Turned by a knob, this part hooks under a keeper and holds a drone's battery hatch shut against its foam gasket, with about 10 N. From the knob's axis, the keeper's edge lies 7 to 9 mm away and has a ramp that the part must climb as it turns; turned by 90°, the part has to clear that edge so that the hatch can lift. The stem is 6 mm thick with a flat 2.4 mm from its axis and 1.9 mm long, and an M3 screw and washer clamp the part to it. A post on the hatch, with its corner 5 mm behind and 5 mm beside the axis, must stop the part both shut and open. It works in damp air, and 100 are needed a year.

A flat outline with one shaped hole is quickest to cut by laser, and at 100 a year needs no tool. Stainless 304 slides on the keeper's ramp without rusting.

The nose reaches 12 mm from the axis, past the keeper's far side at 9 mm. Its corners are rounded by 4 mm so that it climbs the ramp smoothly. The width is 10 mm. Turned open, the side is then 5 mm from the axis and clears the keeper by 2 mm, and the same side lands on the stop post in both positions. The tail reaches back 8.5 mm, which gives the post 2.5 mm of contact when shut, short of the tail's rounded corner.

A thickness of 2 mm stands just proud of the 1.9 mm flat, so the screw clamps it. At the hole, 3.8 mm of width remains: 10 N at 8 mm gives about 32 MPa. The hole has 0.1 mm of play round the stem.

The model, in CadQuery:

```python
"""Latch cam."""

from math import sqrt
import cadquery as cq

LATCH_STEM = 6
LATCH_FLAT = 2.4
CAM_T = 2
CAM_NOSE = 12
CAM_TAIL = 8.5
CAM_W = 10

# D-shaped hole for the latch stem, with 0.1 clearance
hole_r = LATCH_STEM / 2 + 0.1
flat_x = LATCH_FLAT + 0.1
flat_y = sqrt(hole_r**2 - flat_x**2)

stem_hole = (
    cq.Workplane("XY")
    .moveTo(flat_x, flat_y)
    .threePointArc((-hole_r, 0), (flat_x, -flat_y))
    .close()
    .extrude(CAM_T)
)

cam = (
    cq.Workplane("XY")
    .box(CAM_NOSE + CAM_TAIL, CAM_W, CAM_T, centered=(False, True, False))
    .translate((-CAM_TAIL, 0, 0))
    .edges("|Z and >X")
    .fillet(4)
    .edges("|Z and <X")
    .fillet(1)
    .cut(stem_hole)
)

result = cam
```
